This cover closes the rear of a 25 mm air cylinder, 8 bar at most. The cylinder's rear face is also a robot mounting face, so nothing may stand proud of it.

Datum is the floor of a recess in that face, 2.6 mm deep, centred on the bore. The recess is 40.2 mm wide and 26 high in the middle. Its long edges are rounded at the centre and fall away at 15° to either side, clear of the mounting holes; its end corners have a radius of 4.6 mm. M3 threads lie in the floor at ±15.5 across the width and ±4.6 across the height. The piston's back stops 3.4 mm in front of the floor. Air enters there through a 1.2 mm hole, centred on that same plane; a second such hole, from a plugged port, is centred 0.3 mm nearer the floor. Any seal must lie behind both holes. Service means taking the cover off now and then. 600 a year.

The cover has to seal, clear the piston and stay below a mounting face. It is 6061-T6: spigot, groove and seating face are turned in one chucking, then the flange is milled while the spigot is held. It is anodised.

The spigot is 24.95 mm and 3.2 long, which leaves 0.2 mm to the piston. Its groove starts 0.8 mm from the end, behind both holes, the further of which reaches 0.7 mm. The 22.6 mm root leaves 1.2 mm for a 1.5 mm O-ring, a 20% squeeze.

The flange follows the recess with 0.1 mm all round. At 2.5 mm thick it lies 0.1 below the mounting face. Four countersunk M3 screws share 0.8 × 491 = 393 N, under 100 N each, and they undo without special tools.

Once they are out, nothing would get hold of a plain cover: it lies below the face with 0.1 mm round it, the O-ring grips it, and blowing it out with air could hurt someone. So it has a blind M3 thread in the middle of its outer face, 3 mm deep in a 2.5 mm hole drilled 4 mm deep, and a screw put in there pulls it; the drill's point goes 0.75 mm deeper, and 0.95 mm of the 5.7 mm there stays closed.

The part in CadQuery (millimetres):

```python
"""Rear cover. z = 0 is the spigot's end, next to the piston, and z runs away from the piston; four screws draw the flange onto the recess floor, at z = 3.2."""

import math
import cadquery as cq

EDGE = 0.3  # broken edges and lead-ins
COVER_D, COVER_L, COVER_LAND, COVER_GROOVE_D, COVER_GROOVE_W = 24.95, 3.2, 0.8, 22.6, 1.9  # its spigot in the bore
COVER_W, COVER_H, COVER_T, COVER_R, COVER_SLOPE = 40, 25.8, 2.5, 4.5, 15  # its flange, let into the rear face
COVER_SCREWS = [(s * 15.5, t * 4.6) for s in (1, -1) for t in (1, -1)]
COVER_HOLE_D = 3.4
COVER_SINK_D = 6.8
PULL_D, PULL_DRILL_D, PULL_THREAD_L, PULL_HOLE_L = 3, 2.5, 3, 4  # blind M3 to pull the cover out; the drill's point, not drawn, goes 0.75 deeper


def cover_outline(gap=0):
    """The rear cover's flange, or with a gap its pocket, anticlockwise."""
    slope, crown, end = math.radians(COVER_SLOPE), COVER_H / 2 + gap, COVER_W / 2 + gap
    apex = crown / math.cos(slope)
    ear = apex - end * math.tan(slope)
    half = [(end, -ear), (end, ear), (0, apex)]
    points = half + [(-x, -y) for x, y in half]
    return (
        cq.Sketch()
        .polygon(points + points[:1])
        .vertices(">X or <X")
        .fillet(COVER_R + gap)
        .reset()
        .vertices(">Y or <Y")
        .fillet(crown)
        .reset()
    )


r, root, groove_end = COVER_D / 2, COVER_GROOVE_D / 2, COVER_LAND + COVER_GROOVE_W
spigot = (
    cq.Workplane("XZ")
    .polyline([
        (0, 0), (r - EDGE, 0), (r, EDGE), (r, COVER_LAND), (root, COVER_LAND),
        (root, groove_end), (r, groove_end), (r, COVER_L), (0, COVER_L),
    ])
    .close()
    .revolve(360, (0, 0, 0), (0, 1, 0))
)
flange = cq.Workplane("XY", origin=(0, 0, COVER_L)).placeSketch(cover_outline()).extrude(COVER_T)

cover = (
    spigot.union(flange)
    .faces(">Z")
    .workplane(origin=(0, 0, 0))
    .pushPoints(COVER_SCREWS)
    .cskHole(COVER_HOLE_D, COVER_SINK_D, 90)
)
cover = (  # pulling thread
    cover.faces(">Z")
    .workplane(origin=(0, 0, 0))
    .hole(PULL_D, PULL_THREAD_L)
    .faces(">Z")
    .workplane(origin=(0, 0, 0))
    .hole(PULL_DRILL_D, PULL_HOLE_L)
)

result = cover
```
